A drone's cargo case has four separate upright walls of 1 mm aluminium sheet, and they don't meet. Something has to close and stiffen each corner from outside.

- Datum: the line where the outer faces of two walls would cross, at the floor's underside.
- Each wall stops 19 mm short of that line. The walls end 254 mm above the floor's underside.
- A plastic foot and a plastic cap are fitted over the corner afterwards, and share its 3 mm rivets at heights of 14 and 246 mm.
- The case carries 20 kg and is lifted by handles on its two ends.
- People grip and brush against the corners. The shop's tumbler can't take parts this long.
- It is used outdoors, and 240 are needed a year.

A strip bent round the corner joins both walls and stiffens them at once. I cut it by laser from 1.5 mm 5052-H32, which takes bending well and suits aluminium walls outdoors, and roll its middle to a quarter round with a 16 mm inside radius. That leaves no sharp corner to catch a hand or a sleeve.

Each leg reaches 34 mm back from the datum and so overlaps its wall by 15 mm. The rivets stand 26.5 mm back, in the middle of that overlap, with 7.5 mm to the wall's edge and 7.5 mm to the post's own. Their 3.1 mm holes are cut in the flat.

The post is 254 mm high, level with the walls. Since it can't be tumbled, the two long outer edges get a 0.3 mm chamfer on the mill.

The part in build123d (millimetres):

```python
"""Corner post. The brief's datum is at x = y = 0 and z = 153, so the post stands from z = 153 to z = 407; its legs run towards -x and -y."""

from build123d import *

EDGE_BREAK = 0.3
CASE_Z = 153
RIM_Z = 408.5
CORNER_R = 16
POST_T = 1.5
POST_LEG = 34
CAP_T = 3.3
CORNER_RIVET = 26.5
FOOT_RIVET_Z = 167
CAP_RIVET_Z = 399
RIVET_HOLE = 3.1
WALL_TOP = RIM_Z - POST_T
SKIN = POST_T + CAP_T


def facing(point, way):
    """A place whose z axis points along way: a rivet's head stands on that side."""
    return Plane(point, z_dir=way).location


def corner_pair(back, z, out):
    """Two places on the outer faces of a corner."""
    return [facing((out, -back, z), (1, 0, 0)), facing((-back, out, z), (0, 1, 0))]


FOOT_HOLES = corner_pair(CORNER_RIVET, FOOT_RIVET_Z, SKIN)
CAP_HOLES = corner_pair(CORNER_RIVET, CAP_RIVET_Z, SKIN)


def holes(places, d, depth=None):
    with Locations(*places):
        Hole(d / 2, depth)


def rounded(sketch, radius, *points):
    fillet([sketch.vertices().sort_by_distance((x, y, 0))[0] for x, y in points], radius)


def corner_plan(grow, leg):
    """The plan of a case corner, grown outward from the walls."""
    with BuildSketch() as plan:
        Polygon((-leg, -leg), (grow, -leg), (grow, grow), (-leg, grow), align=None)
        rounded(plan, CORNER_R + grow, (grow, grow))
    return plan.sketch


with BuildPart() as part:
    extrude(Pos(0, 0, CASE_Z) * (corner_plan(POST_T, POST_LEG) - corner_plan(0, POST_LEG)), WALL_TOP - CASE_Z)
    chamfer([part.edges().filter_by(Axis.Z).sort_by_distance((x, y, CASE_Z))[0] for x, y in ((POST_T, -POST_LEG), (-POST_LEG, POST_T))], EDGE_BREAK)
    holes(FOOT_HOLES + CAP_HOLES, RIVET_HOLE, 8)

result = part.part
```
